An endless track runs round each flipper of a stair-climbing robot, and the larger wheel drives it.

- Large wheel: two rims of 73.6 mm radius, each 12 mm wide, with a 26 mm gap. Inside the gap 38 dogs stand 3 mm out from each rim, between radii 66.2 and 71.5 mm.
- Small wheel: 54.2 mm across and 48 mm wide, with a middle groove 26 mm wide and 40 mm across at its floor.
- Centres: 227 mm apart. The small wheel can come in 10 mm for fitting and go out 4 mm for tension.
- Over the large wheel the track must reach 88 mm from the axis, level with the neighbouring main track. That track's edge lies 42 mm from this one's middle.
- Set tension 150 N; driving pull up to 154 N.
- Stair edges, kerbs, mud and rain. 80 a year.

The pull is as high as the set tension, so friction on the rims can't be trusted in mud. Lugs on the inside mesh with the dogs. They are 25 mm wide in the 26 mm gap, overlap the dogs by 2.5 mm on each side, and also keep the track from running off. They reach 9 mm in from the cord line, which leaves 1.3 mm above the small wheel's groove.

With 38 dogs and a cord line 3.2 mm above the rims, the pitch is 12.7 mm. Sixty-three pitches make 800 mm, which suits the 227 mm centres.

The track is natural rubber, for grip and tear strength, moulded round polyester cords on a nylon facing. The cords limit its stretch and end 3 mm inside each edge of the 60 mm width. Every third tooth has a cleat outside, 21 in all, standing 9.4 mm above the back to reach the 88 mm. They taper from 6.4 to 3.6 mm, so they leave the mould and shed mud.

The part in FreeCAD (millimetres):

```python
"""Flipper track."""

import math
import FreeCAD as App
import Part
from FreeCAD import Vector


def centres(r1, r2, length):
    """Distance between two wheels that a belt of this pitch length fits."""
    c = length / 2
    for _ in range(30):
        a = math.asin((r1 - r2) / c)
        c = (length - math.pi * (r1 + r2) - 2 * a * (r1 - r2)) / (2 * math.cos(a))
    return c


AXLE_Z = 88
TRACK_PITCH = 12.7
TRACK_W = 60
TRACK_IN, TRACK_LAND, TRACK_BACK = 3.2, 0.9, 1.8  # tooth tips, lands and back, from the cords
CORD_W, CORD_D = 54, 0.8  # the cords are wound on a nylon facing, which closes the lands; rubber covers them outside
TRACK_TOOTH, TOOTH_FOOT = (6.4, 4.4), 0.7  # width at root and tip; height of the straight foot
CLEAT = (6.4, 3.6)  # width at root and tip
CLEAT_EVERY = 3
LUG_W, LUG_IN, LUG = 25, 9, (8, 4.4)  # lugs run between the two rims of a wheel: they guide the track, and the wheel drives it by them
FLIPPER_TEETH = 63
WHEEL_LUGS = 38
TIP_LUGS = 15
WHEEL_PITCH_R, TIP_PITCH_R = (n * TRACK_PITCH / (2 * math.pi) for n in (WHEEL_LUGS, TIP_LUGS))
CLEAT_OUT = AXLE_Z - WHEEL_PITCH_R
FLIPPER_L = centres(WHEEL_PITCH_R, TIP_PITCH_R, FLIPPER_TEETH * TRACK_PITCH)
FLIPPER_ANGLE = 22
FLIPPER_LEAN = math.asin((WHEEL_PITCH_R - TIP_PITCH_R) / FLIPPER_L)
MAIN_CLEAT_START = -TRACK_PITCH / 4
WHEEL_TURN = 90 - math.degrees(MAIN_CLEAT_START / WHEEL_PITCH_R)  # a lug lies between two dogs
FLIPPER_CLEAT_START = WHEEL_PITCH_R * (math.radians(WHEEL_TURN - 90 + FLIPPER_ANGLE) - FLIPPER_LEAN)


def on_loop(r1, r2, c, s):
    """The place s along a belt's cords, clockwise from where the upper run leaves the first wheel; its y points outward."""
    a = math.asin((r1 - r2) / c)
    run, wrap = c * math.cos(a), r2 * (math.pi - 2 * a)
    s %= 2 * run + wrap + r1 * (math.pi + 2 * a)
    if s < run:
        x, r, turn, ahead = 0, r1, a, s
    elif s < 2 * run + wrap:
        x, r, turn, ahead = c, r2, a + min(s - run, wrap) / r2, max(s - run - wrap, 0)
    else:
        x, r, turn, ahead = 0, r1, math.pi - a + (s - 2 * run - wrap) / r1, 0
    wheel = App.Placement(Vector(x, 0, 0), App.Rotation(Vector(0, 0, 1), -math.degrees(turn)))
    return wheel * App.Placement(Vector(ahead, r, 0), App.Rotation())


def loop(r1, r2, c, width):
    """What a taut band round two wheels encloses, as a solid centred on z = 0."""
    a = math.asin((r1 - r2) / c)
    z = -width / 2
    top1 = Vector(r1 * math.sin(a), r1 * math.cos(a), z)
    top2 = Vector(c + r2 * math.sin(a), r2 * math.cos(a), z)
    bottom1 = Vector(top1.x, -top1.y, z)
    bottom2 = Vector(top2.x, -top2.y, z)
    outline = Part.Wire([
        Part.Arc(top1, Vector(-r1, 0, z), bottom1).toShape(),
        Part.LineSegment(bottom1, bottom2).toShape(),
        Part.Arc(bottom2, Vector(c + r2, 0, z), top2).toShape(),
        Part.LineSegment(top2, top1).toShape(),
    ])
    return Part.Face(outline).extrude(Vector(0, 0, width))


def cords(r2, c):
    """The wound cords that carry a track's pull; they and the facing under them are drawn as one ply."""
    outside = loop(WHEEL_PITCH_R + CORD_D / 2, r2 + CORD_D / 2, c, CORD_W)
    return outside.cut(loop(WHEEL_PITCH_R - TRACK_LAND, r2 - TRACK_LAND, c, CORD_W))


def rib(width, *rows):
    """A bar across the track, from widths and heights, from the inside out."""
    points = [Vector(w / 2, h, -width / 2) for w, h in rows]
    points += [Vector(-w / 2, h, -width / 2) for w, h in rows[::-1]]
    return Part.Face(Part.makePolygon(points + points[:1])).extrude(Vector(0, 0, width))


def tooth(width, widths, depth):
    """A rib on the inside of the track, with a straight foot."""
    return rib(width, (widths[1], -depth), (widths[0], -TRACK_LAND - TOOTH_FOOT), (widths[0], -TRACK_LAND / 2))


r2 = TIP_PITCH_R
c = FLIPPER_L
teeth = FLIPPER_TEETH
start = FLIPPER_CLEAT_START

r1 = WHEEL_PITCH_R
places = [on_loop(r1, r2, c, start + k * TRACK_PITCH) for k in range(teeth)]

belt = loop(r1 + TRACK_BACK, r2 + TRACK_BACK, c, TRACK_W)
belt = belt.cut(loop(r1 - TRACK_LAND, r2 - TRACK_LAND, c, TRACK_W))

track_tooth = tooth(TRACK_W, TRACK_TOOTH, TRACK_IN)
cleat = rib(TRACK_W, (CLEAT[0], TRACK_BACK - 0.5), (CLEAT[1], CLEAT_OUT))
lug = tooth(LUG_W, LUG, LUG_IN)
ribs = [track_tooth.transformed(p.toMatrix()) for p in places]
ribs += [cleat.transformed(p.toMatrix()) for p in places[::CLEAT_EVERY]]
ribs += [lug.transformed(p.toMatrix()) for p in places]

belt = belt.multiFuse(ribs).removeSplitter()
belt = belt.cut(cords(r2, c)).removeSplitter()

result = belt
Part.show(result)
```
